Five leads, their plugs and lugs already fitted, climb into a drone's hub past the edge of its floor plate, and engine vibration must not work on their terminals. The floor's edge is 197 mm from the hub's centre; the leads stand upright in a row at 205 mm, at -29 and 0 (3 mm thick), -22 (5.5 mm) and -12 and +12 (10 mm) along the edge. Two 3.4 mm holes in the floor, 188 mm out at ±12, are free for fixing, a separate cap with screws at -35 and +22 closes on the leads from outside, and 60 sets a year are needed.

The leads already have their plugs and lugs on when they arrive, so they cannot be threaded through holes. This piece is the inner half of a split block: the leads are laid into open half-round seats, and the cap presses them home.

Each seat is 0.6 mm smaller in diameter than its lead, and a 0.6 mm gap is left between block and cap, so the screws squeeze rubber before plastic meets plastic. The block is 8 mm high and 68 mm long, and overhangs the floor's edge by about 8 mm to reach the row.

Printed PA12 suits five seats of three sizes at 60 a year, with no mould. It is tough enough for thread-forming screws, so all four holes are plain 2.3 mm bores for 2.9 mm screws: two from below through the floor, two from the cap.

The model, in build123d:

```python
"""Cord grip. Stands on the hub floor's edge; the leads are laid in from outside."""

from build123d import *

PACK_POLES = 24
HEAVY_D = 10
LOOM_D = 5.5
SIGNAL_D = 3
RISER_A = 205
LOOM_AT = -22
DATA_AT = -29
RUN_AT = 0
GRIP_A, GRIP_FROM, GRIP_TO, GRIP_H, GRIP_CAP, GRIP_GAP, GRIP_SQUEEZE = 183, -40, 28, 8, 8, 0.6, 0.6
GRIP_SCREWS, CAP_SCREWS = ((188, -12), (188, 12)), (-35, 22)


def holes(points, d):
    """Round holes for a sketch."""
    with BuildSketch() as sketch:
        with Locations(*points):
            Circle(d / 2)
    return sketch.sketch


GRIP_SEATS = [(-PACK_POLES / 2, HEAVY_D), (PACK_POLES / 2, HEAVY_D), (LOOM_AT, LOOM_D), (DATA_AT, SIGNAL_D), (RUN_AT, SIGNAL_D)]


def grip_half(x0, x1, screw_hole):
    with BuildPart() as half:
        with BuildSketch():
            with Locations((x0, GRIP_FROM)):
                RectangleRounded(x1 - x0, GRIP_TO - GRIP_FROM, 1, align=Align.MIN)
            for y, d in GRIP_SEATS:
                add(holes([(RISER_A, y)], d - GRIP_SQUEEZE), mode=Mode.SUBTRACT)
        extrude(amount=GRIP_H)
        with Locations(*[Location((RISER_A, y, GRIP_H / 2), (0, 90, 0)) for y in CAP_SCREWS]):
            Cylinder(screw_hole / 2, 2 * GRIP_CAP + 4, mode=Mode.SUBTRACT)
    return half.part


with BuildPart() as grip:
    add(grip_half(GRIP_A, RISER_A - GRIP_GAP / 2, 2.3))
    with Locations(*GRIP_SCREWS):
        Hole(2.3 / 2)

result = grip.part
```
